Please design the top cover of a 14 g toy quadcopter. It closes the body and holds four motors down. Datum: craft centre on the floor, z up, rear at +y.

- Lower shell: meets at z = 10.4, with a 0.6 mm tongue along the flanks. A loop at each outer tip stands 4.75 mm from the motor's axis, its bar's underside at z = 11.5.
- Motors: 6 mm diameter, 25 mm out on the diagonals, tops at z = 15.4. Ribs in the lower shell, 0.1 mm tight, grip them. Propeller hubs, 4.1 mm wide, turn from z = 16.5.
- Board: top at z = 12.3, clamped here by 1 mm screws from below, 16 mm out, tips at 14.3. Its aerial reaches 16.6. A ring of the board, 7.4 mm wide, surrounds each motor.
- Rear socket: 4.25 wide up to 15.7, ears 7.25 wide up to 14.3, on a 9 mm tab. The power switch hangs under the tab, down to z = 10.4.
- Clip-on guards: 7.4 mm collars, 1.5 high, seated at z = 14, with a 3 mm gap facing inward and barbs at both sides.

Mark the front-right and rear-left arms. It must survive 1.5 m falls. We need 200,000 a year.

A cover that snaps, takes falls and must stay light suits polypropylene, injection moulded with a 0.7 mm wall. The dome rises to 18.4 mm, which leaves room for the aerial.

Over each motor stands a cap of 7.5 mm. Its bore of 6.1 mm centres the can, and four pads under its lip reach 0.04 mm below the can's top, so at nominal sizes they crush and clamp it. At the limits of both mouldings, for which 0.15 mm is allowed, a can may have 0.11 mm to rise before the pads stop it; then only the lower shell's ribs keep it still. The cap ends at 16.3 mm, 0.2 mm under the hub.

The guard's collar is 0.1 mm tight on the cap. A key fills its gap and sets its direction, and two windows take its barbs.

A hook at each tip reaches 0.3 mm under the lower shell's bar. Four bosses of 2 mm with 0.8 mm pilot holes press on the board and take the screws. The rear notch steps in from tab to ears to socket, with 0.25 to 0.3 mm of play, so that little of the wall is lost. Small hollows mark the two arms.

The model, in FreeCAD:

```python
"""Upper shell."""

import math
import FreeCAD as App
import Part
from FreeCAD import Vector

ARM = 25  # centre to motor axis
ROTORS = {"front left": (315, 40, -1), "front right": (225, 144, 1), "rear right": (135, 44, -1), "rear left": (45, 137, 1)}
SEAM = 10.4  # where the shells meet
WALL = 0.7
SHORT_WALL = 0.5  # of the ties that join the screw bosses to the walls
DRAFT = 1
LAP_H = 0.6
LAP_W = 0.33
LAP_REACH = 19.5
DOME = [
    (SEAM, 10.4, 10.6, 15.5, 15.5, 2.75),
    (11.8, 10.25, 10.4, 15.3, 15.3, 2.6),
    (13.1, 10.0, 10.1, 15.0, 15.0, 2.3),
    (14.1, 9.7, 9.75, 13.9, 13.9, 1.5),
    (15.1, 9.4, 9.4, 11.5, 11.5, 1.55),
    (16.1, 9.0, 9.0, 9.4, 9.4, 1.7),
    (17.0, 8.6, 8.6, 7.7, 7.7, 1.8),
    (17.6, 8.1, 8.1, 6.5, 6.5, 1.9),
    (17.9, 6.6, 6.6, 5.0, 5.0, 1.9),
    (18.3, 3.6, 3.6, 2.1, 2.1, 1.7),
    (18.4, 1.6, 1.6, 0.6, 0.6, 0.95),
]
DOME_ROOM = [  # one wall inside the dome
    (SEAM - 0.3, 9.75, 9.95, 15.6, 15.6, 2.1),
    (11.7, 9.55, 9.7, 15.3, 15.3, 1.9),
    (12.7, 9.35, 9.5, 15.1, 15.1, 1.7),
    (13.4, 9.2, 9.3, 14.05, 14.05, 1.1),
    (14.4, 8.9, 8.95, 12.0, 12.0, 0.9),
    (15.4, 8.55, 8.55, 9.6, 9.6, 1.25),
    (16.3, 8.15, 8.15, 7.9, 7.9, 1.4),
    (16.85, 7.9, 7.9, 6.75, 6.75, 1.6),
    (17.2, 6.7, 6.7, 5.1, 5.1, 1.85),
    (17.6, 3.4, 3.4, 2.1, 2.1, 1.5),
    (17.7, 1.55, 1.55, 0.65, 0.65, 0.85),
]
MARK_AT = (18.7, -2.3, 12.5)
MARK_R = 0.5
MARK_H = 0.15
MOTOR_D = 6
MOTOR_L = 12
MOTOR_SEAT = 3.4  # ledge under the can
MOTOR_FACE = MOTOR_SEAT + MOTOR_L
CAP_PLAY = 0.1
LIP_PLAY = 0.2
LIP_Z = MOTOR_FACE + LIP_PLAY
CRUSH_PADS, CRUSH_ANGLE, CRUSH = 4, 14, 0.04  # pads under the cap's lip clamp the can on its ledge
POD_R = 4.7
SHOULDER_Z = 14
CAP_R, CAP_HOLE = 3.75, 4.6
CAP_TOP = LIP_Z + WALL
KEY_R, KEY_H = 4.4, 0.9  # stands in the gap of the guard's collar
LATCH_R = 4.75
LATCH_TOP = 12.2
LATCH_BAR = 0.7
HOOK_ANGLE = 32
HOOK_BARB = 0.3
SNAP_PLAY = 0.15  # behind each hook, so that it catches at the limits of both mouldings
HOOK_TOP, HOOK_LAND = LATCH_TOP - LATCH_BAR - SNAP_PLAY, 0.2
COLLAR_GAP = 3
BARB_TOP = 1.4
BARB_ANGLE = 32
BOARD_Z, BOARD_T = 11.8, 0.5
BOARD_TOP = BOARD_Z + BOARD_T
TAB_W = 9
SCREW_AT = 16
SCREW_D = 1
SCREW_L = 3
SCREW_SEAT = BOARD_TOP + 2 * SCREW_D - SCREW_L
SCREW_PILOT = 0.8
BOSS_D, PILOT_TOP = 2, SCREW_SEAT + SCREW_L + 0.5
SWITCH_H = 1.4
SOCKET_Y = 7.3
SOCKET_W = 4.25
SOCKET_H = 3.4
EARS_W = 7.25
EARS_H = 2
NOTCH_PLAY = 0.3  # round the tab, the switch, the socket and its ears
ORIGIN = Vector(0, 0, 0)
UP = Vector(0, 0, 1)


def on_arm(angle, reach=ARM, z=0):
    """A frame on the arm at that angle, x outward; at the motor's axis unless another reach is given."""
    return App.Placement(ORIGIN, App.Rotation(UP, angle)) * App.Placement(Vector(reach, 0, z), App.Rotation())


def on_arms(reach=ARM, z=0):
    return [on_arm(angle, reach, z) for angle, _, _ in ROTORS.values()]


def copies(shape, places):
    """The shape in each of the frames."""
    return [shape.transformed(place.toMatrix()) for place in places]


def lean(height):
    """What the draft adds over that height."""
    return height * math.tan(math.radians(DRAFT))


def outline(corners):
    """A closed wire through corners of (point, fillet)."""
    edges = []
    ends = []
    for k, (point, radius) in enumerate(corners):
        if not radius:
            ends.append((point, point, point))
            continue
        back = (corners[k - 1][0] - point).normalize()
        ahead = (corners[(k + 1) % len(corners)][0] - point).normalize()
        half = back.getAngle(ahead) / 2
        reach = radius / math.tan(half)
        middle = point + (back + ahead).normalize() * (radius / math.sin(half) - radius)
        ends.append((point + back * reach, middle, point + ahead * reach))
    for k, (start, middle, stop) in enumerate(ends):
        if corners[k][1]:
            edges.append(Part.Arc(start, middle, stop).toShape())
        edges.append(Part.LineSegment(stop, ends[(k + 1) % len(ends)][0]).toShape())
    return Part.Wire(edges)


def drafted(x1, x2, y1, y2, z, height, inset, radius=0):
    """A block on a rectangle, whose sides come in by the inset at its top."""
    wires = []
    for level, step in ((z, 0), (z + height, inset)):
        points = [(x1 + step, y1 + step), (x2 - step, y1 + step), (x2 - step, y2 - step), (x1 + step, y2 - step)]
        wires.append(outline([(Vector(x, y, level), radius - step if radius else 0) for x, y in points]))
    return Part.makeLoft(wires, True, True)


def contour(z, waist_x, waist_y, x, y, r):
    """One level of a skin: four round corners, joined by tangent arcs that come in to the waists."""
    side = 2 * math.atan((waist_x - x - r) / y)
    end = math.pi / 2 - 2 * math.atan((waist_y - y - r) / x)
    turns = [side, end, math.pi - end, math.pi - side, math.pi + side, math.pi + end, 2 * math.pi - end, 2 * math.pi - side, 2 * math.pi + side]
    signs = [(1, 1), (1, 1), (-1, 1), (-1, 1), (-1, -1), (-1, -1), (1, -1), (1, -1), (1, 1)]
    points = [Vector(i * x + r * math.cos(t), j * y + r * math.sin(t), z) for t, (i, j) in zip(turns, signs)]
    ways = [Vector(-math.sin(t), math.cos(t), 0) for t in turns]
    edges = []
    for k in range(8):
        handle = (points[k + 1] - points[k]).Length / (3 * math.cos((turns[k + 1] - turns[k]) / 4) ** 2)
        curve = Part.BezierCurve()
        curve.setPoles([points[k], points[k] + ways[k] * handle, points[k + 1] - ways[k + 1] * handle, points[k + 1]])
        edges.append(curve.toShape())
    return Part.Wire(edges)


def between(a, b, t):
    return [p + (q - p) * t for p, q in zip(a, b)]


def skin(rows, sections=40):
    """A smooth body through the levels: the corners between them are eased, and the sections lie at even steps, since a loft through uneven ones ripples."""
    for _ in range(4):
        rows = [rows[0], *[between(a, b, t) for a, b in zip(rows, rows[1:]) for t in (0.25, 0.75)][1:-1], rows[-1]]
    run = [0]
    for a, b in zip(rows, rows[1:]):
        run.append(run[-1] + math.dist(a, b))
    levels = []
    for k in range(sections - 1):
        s = run[-1] * k / (sections - 1)
        i = sum(r <= s for r in run) - 1
        levels.append(between(rows[i], rows[i + 1], (s - run[i]) / (run[i + 1] - run[i])))
    levels.append(rows[-1])
    return Part.makeLoft([contour(*level) for level in levels], True, False, False, 8)


def turned(points, angle=360):
    """A profile of (radius, z) or (radius, z, fillet), revolved about z and centred on +x."""
    profile = outline([(Vector(r, 0, z), fillet[0] if fillet else 0) for r, z, *fillet in points])
    return Part.Face(profile).revolve(ORIGIN, UP, angle).rotated(ORIGIN, UP, -angle / 2)


def lap(inset, start, height):
    """The seam's outline, set in by that much and rising from start; it leans in with the dome, and ends short of the pods."""
    _, waist_x, waist_y, x, y, r = DOME[0]
    levels = [(z, inset + (z - SEAM) / 10) for z in (start, SEAM + height)]
    plug = Part.makeLoft([contour(z, waist_x - step, waist_y - step, x, y, r - step) for z, step in levels], True, True)
    return plug.common(Part.makeCylinder(LAP_REACH + height - LAP_H, 2 * SEAM))


def upper_pod():
    """Shoulder and cap over a motor, with the latch's hook outside and the guard's key inside."""
    barb = LATCH_R + HOOK_BARB
    pod = turned([(0, SEAM), (POD_R, SEAM), (POD_R - 0.1, SHOULDER_Z - 0.9, 1.2), (CAP_R + 0.3, SHOULDER_Z), (CAP_R, SHOULDER_Z), (CAP_R, CAP_TOP, 0.6), (0, CAP_TOP)])
    hook = turned([(POD_R - WALL / 2, SEAM), (LATCH_R, SEAM), (barb, HOOK_TOP - HOOK_LAND), (barb, HOOK_TOP), (POD_R - WALL / 2, HOOK_TOP)], HOOK_ANGLE)
    wide, high = COLLAR_GAP - 0.2, KEY_H + 0.6
    key = drafted(-KEY_R, 0, -wide / 2, wide / 2, SHOULDER_Z - 0.6, high, lean(high), 0.3)
    return pod.fuse(hook).fuse(key)


def barb_windows():
    """The two windows in a cap that the guard's collar covers; they are open to the inside of the pod."""
    top = SHOULDER_Z + BARB_TOP + 0.05
    window = turned([(CAP_HOLE / 2, SEAM), (CAP_R, SEAM), (CAP_R, top), (CAP_HOLE / 2, top)], BARB_ANGLE + 14)
    return [window.rotated(ORIGIN, UP, angle) for angle in (90, 270)]


def rear_notch(depth=5):
    """The opening at the rear, from inside the wall outward: wide for the switch and the board's tab, then stepped in over the socket's ears to the charging plug."""
    sill = BOARD_Z - SWITCH_H - NOTCH_PLAY
    side = []
    floor = sill
    for wide, top in ((TAB_W, BOARD_TOP), (EARS_W, BOARD_TOP + EARS_H), (SOCKET_W, BOARD_TOP + SOCKET_H)):
        high = top + NOTCH_PLAY - sill
        foot = wide / 2 + NOTCH_PLAY + lean(high) / 2
        side += [(foot - lean(floor - sill), floor), (foot - lean(high), sill + high)]
        floor = sill + high
    points = side + [(-x, z) for x, z in reversed(side)]
    profile = outline([(Vector(x, SOCKET_Y, z), 0.3 if z > BOARD_TOP else 0) for x, z in points])
    return Part.Face(profile).extrude(Vector(0, depth, 0))


def cap_room():
    """The room in an upper pod: round the board's ring, a lead-in and bore for the can, and the lip with its pads."""
    bore, inner, hole = (MOTOR_D + CAP_PLAY) / 2, POD_R - WALL, CAP_HOLE / 2
    pad = turned([(hole, LIP_Z), (hole + 0.05, MOTOR_FACE - CRUSH), (POD_R, MOTOR_FACE - CRUSH), (POD_R, LIP_Z)], CRUSH_ANGLE)
    room = turned([(0, SEAM - 1), (inner + 0.03, SEAM - 1), (inner - 0.07, SHOULDER_Z - 1.1), (bore + 0.03, SHOULDER_Z - 0.2), (bore, LIP_Z),
                   (hole, LIP_Z), (hole + 0.1, CAP_TOP + 1), (0, CAP_TOP + 1)])
    room = room.cut([pad.rotated(ORIGIN, UP, (180 + 360 * k) / CRUSH_PADS) for k in range(CRUSH_PADS)])
    return room.fuse(barb_windows())


def make_upper_shell():
    reach, aside, high = MARK_AT
    room = skin(DOME_ROOM)
    # screw bosses, each tied to both walls of its arm
    boss = Part.makeCone(BOSS_D / 2, BOSS_D / 2 + lean(5) / 2, 5)
    room = room.cut(copies(boss, on_arms(SCREW_AT, BOARD_TOP)))
    tie = drafted(-SHORT_WALL / 2, SHORT_WALL / 2, -POD_R, POD_R, BOARD_TOP + 1.3, 3, -lean(3))
    room = room.cut(copies(tie, on_arms(SCREW_AT)))

    shell = skin(DOME).fuse(copies(upper_pod(), on_arms())).removeSplitter()
    shell = shell.cut(room)
    shell = shell.cut(lap(LAP_W, SEAM - 1, LAP_H + 0.1))
    shell = shell.cut(copies(cap_room(), on_arms()))
    mark = Part.makeSphere(MARK_R, Vector(0, aside + MARK_H - MARK_R, 0))
    shell = shell.cut(copies(mark, [on_arm(angle, reach, high) for angle, _, hand in ROTORS.values() if hand > 0]))
    # pilot holes with a lead-in
    pilot = turned([(0, BOARD_TOP - 0.1), (SCREW_D / 2 + 0.1, BOARD_TOP - 0.1), (SCREW_PILOT / 2, BOARD_TOP + 0.25),
                    (SCREW_PILOT / 2, PILOT_TOP), (0, PILOT_TOP)])
    shell = shell.cut(copies(pilot, on_arms(SCREW_AT)))
    return shell.cut(rear_notch())


result = make_upper_shell()
Part.show(result)
```
